Each side of a robot's wrist has a belt drive under a cast cover, and the joint between cover and wrist has to keep carton dust out and traces of grease in. Both faces are milled flat. Measured from the wrist's tilt axis, the cover's rim is a half circle of 63 mm radius that runs straight back, 126 mm high, and tapers from 162 mm behind toward 108 mm at 212 mm behind, with corners rounded to about 22 mm; a flat end 208 mm behind cuts these corners off, and is about 96 mm high. The rim is 4 mm wide, and 5 to 8 mm at the flat end. Six M4 screws in 12 mm bosses clamp it, 36, 100 and 160 mm behind the axis and 54 mm above and below. There is no pressure. Two covers per robot make 600 seals a year.

Grease rules out natural rubber, so the seal is struck from 1 mm NBR sheet with a steel-rule die, a cheap tool for a flat shape. The screws squeeze it to about 0.8 mm.

Its outer edge stays 0.3 mm inside the rim along the straight sides, 1 mm at the flat end and 0.5 to 2 mm at the rounded corners there, so that no rubber shows. At those corners the rim is only about 3 mm wide, so the two rear corners of the outer edge have 12 mm radius, and not the cover's 22 mm. With 22 mm, on the cover whose rim is 5 mm wide at the flat end, the seal would fall up to 0.7 mm short of the rim's inside, which would leave a gap about 3 mm long and 0.8 mm high at each corner; on the other cover it would lap the rim by less than 0.2 mm. With 12 mm the corners lap the rim by at least 2 mm on both covers; whether they seal is to be tested. The band is 4.7 mm wide along the sides, which carries it about 1 mm past the inside of the 4 mm rim and allows for a little misplacement. At the flat end it is 6 mm wide.

Round each screw the band grows into a 12 mm wide eye that matches the cover's boss, with a 4.5 mm hole. The screws therefore press on rubber all round and hold the thin band in place during fitting. The shape is symmetrical above and below the axis, so one die serves both sides of the wrist.

The part in CadQuery (millimetres):

```python
"""Wrist gasket."""

import math
import cadquery as cq

CLEAR = {3: 3.4, 4: 4.5, 5: 5.5, 6: 6.6, 8: 9, 10: 11, 12: 13.5}
WRIST_R = 63
COVER_ROOT = -208
COVER_WALL = 4
GASKET_T = 1
GASKET_CORNER = 12  # rear corners of the outer edge; the cover's own 22 would miss its rim there
SCREW_BOSS = 12
WRIST_SCREWS = [(x, z) for x in (-36, -100, -160) for z in (-54, 54)]


def wrist_outline(back, inset=0, corner=22):
    radius = WRIST_R - inset
    return (
        cq.Workplane("XY")
        .moveTo(0, -radius)
        .threePointArc((radius, 0), (0, radius))
        .lineTo(back + 50, radius)
        .lineTo(back, radius - 9)
        .lineTo(back, -radius + 9)
        .lineTo(back + 50, -radius)
        .close()
        .extrude(GASKET_T)
        .edges("|Z")
        .filter(lambda e: abs(e.Center().x - (back + 50)) < 0.01)
        .fillet(150)
        .edges("|Z and <X")
        .fillet(corner)
    )


bosses = (
    cq.Workplane("XY")
    .pushPoints([(x, z + math.copysign(12 - SCREW_BOSS / 2, z)) for x, z in WRIST_SCREWS])
    .rect(SCREW_BOSS, 24)
    .extrude(GASKET_T)
    .edges("|Z")
    .fillet(SCREW_BOSS / 2 - 0.5)
)
opening = wrist_outline(COVER_ROOT + 7, COVER_WALL + 1).cut(bosses)
holes = cq.Workplane("XY").pushPoints(WRIST_SCREWS).circle(CLEAR[4] / 2).extrude(GASKET_T)

gasket = wrist_outline(COVER_ROOT + 1, 0.3, GASKET_CORNER).cut(opening).cut(holes)

result = gasket
```
